Four of these blocks hold the outer corners of loose plates that carry work pieces under a glue needle. An operator lifts the plates out and drops them back many times a shift, and they must return to the same place.

Positions from the block's centre on the table top, in mm:
- The plate's corner is at (−0.4, −0.4), and the plate extends toward +x and +y. It is 14 thick, with a sharp corner and 0.1 of clearance on each side.
- Its underside lies 7 above the table.
- The table has M4 threads at (6.5, −6.5) and (−6.5, 6.5).
- The needle passes over the plate's top, 21 above the table. Stay below 20, screws included.
- Drops of glue at 150 °C may fall on it.

800 are needed a year.

The block is a seat with two walls. I mill it from phenolic laminate, which takes a brief drop of hot glue and is kind to the plates that are dropped into it.

It measures 30 × 30 × 15 mm. A pocket 15.5 mm square and 8 mm deep leaves a floor 7 mm above the table and two walls that locate the plate. A cutter would leave a radius where the walls meet, and the plate's sharp corner would ride up on it. A 4.5 mm hole, centred 0.8 mm from each wall, removes that corner.

The two screws stand on either side of the pocket. Their heads sit in 7.6 mm counterbores on a step 8 mm up, so they end 3 mm below the top. About 2 mm of wall remains between counterbore and pocket. The 4.5 mm screw holes let the block shift by 0.25 mm each way, more than the plate's 0.1 mm of clearance. Left to chance, a wall could stand 0.15 mm into the plate's place, or leave 0.35 mm of play. So I have each block set to the plate: the screws are tightened with the plate in place and 0.1 mm shims between it and the walls, and then the shims come out. A block that has been taken off is set again in the same way.

CAD program (OpenSCAD, mm):

```openscad
// Corner rest.

$fn = 96;
eps = 0.01;

clearance_d = 4.5;    // M4
counterbore_d = 7.6;  // M4 cap head
rest = 30;
rest_h = 15;
rest_seat = 7;
rest_pocket = 15.5;
rest_screw = 6.5;
rest_relief = 4.5;
screw_grip = 8;

// The seat for one corner of a nest plate, with a relief for the corner itself.
module rest_pocket() {
    corner = rest / 2 - rest_pocket;
    depth = rest_h - rest_seat;

    translate([corner, corner, rest_seat])
        cube([rest_pocket + eps, rest_pocket + eps, depth + eps]);
    translate([corner + 0.8, corner + 0.8, rest_seat])
        cylinder(d = rest_relief, h = depth + eps);
}

// A through hole with a counterbore for the head, which sits at screw_grip.
module screw_hole() {
    translate([0, 0, -eps])
        cylinder(d = clearance_d, h = screw_grip + 2 * eps);
    translate([0, 0, screw_grip])
        cylinder(d = counterbore_d, h = rest_h - screw_grip + eps);
}

difference() {
    translate([-rest / 2, -rest / 2, 0])
        cube([rest, rest, rest_h]);
    rest_pocket();
    // the holes' play lets the block be set to its plate
    for (side = [-1, 1])
        translate([side * rest_screw, -side * rest_screw, 0])
            screw_hole();
}
```
